The drum of a fire hose reel is a rolled shell, 496 mm inside, round a 60.3 mm centre tube, and at each end one of these parts joins shell, tube and eight radial spokes; 40 are needed a year. The spokes are 40 mm wide, 45° apart, start 52 mm from the axis and lie against the part's outer face. The drive can put 400 N m into the tube, and a pipe joint welded to the tube inside the drum, which holds 16 bar, must stay open to inspection on a finished reel that is always wet.

The disc centres the shell on the tube and passes the drive's torque between them. It is laser cut from 4 mm stainless steel, like the wet drum it is welded into. At 495.8 mm outside and 60.6 mm inside it slips into the shell and over the tube, with gaps small enough to weld.

If one disc took all 400 N m, the weld round the tube would carry 13.3 kN on 189 × 4 mm, or 18 MPa.

Eight three-cornered windows open the drum's end, so the pipe joint's weld can be looked at with the hose on. They lie between the spokes, and their sides run 24 mm from each spoke's centre line. That leaves 4 mm of disc beside the 40 mm tube for its fillet weld. Corners are rounded to 12 mm, and a rim at least 27 mm wide stays under the shell.

CAD program (CadQuery, mm):

```python
"""Hub disc. Open between the spokes, so that the weld of the pipe joint on the centre tube can be seen."""

import math
import cadquery as cq

SPOKES = 8
SPOKE = (40, 40, 2)
CORE_R = 250
HUB_DISC = (495.8, 4)
REEL_TUBE = (60.3, 5)


def polar(radius, angle, about=(0, 0)):
    return about[0] + radius * math.cos(math.radians(angle)), about[1] + radius * math.sin(math.radians(angle))


disc = cq.Workplane("XY").circle(HUB_DISC[0] / 2).circle((REEL_TUBE[0] + 0.3) / 2).extrude(HUB_DISC[1])

apex = polar((SPOKE[0] / 2 + 4) / math.sin(math.pi / SPOKES), 180 / SPOKES)
window = (
    cq.Workplane("XY")
    .polyline([apex, *[polar(0.66 * CORE_R, angle, apex) for angle in (0, 360 / SPOKES)]])
    .close()
    .extrude(HUB_DISC[1])
    .edges("|Z")
    .fillet(12)
)
for k in range(SPOKES):
    disc = disc.cut(window.rotate((0, 0, 0), (0, 0, 1), k * 360 / SPOKES))

result = disc
```
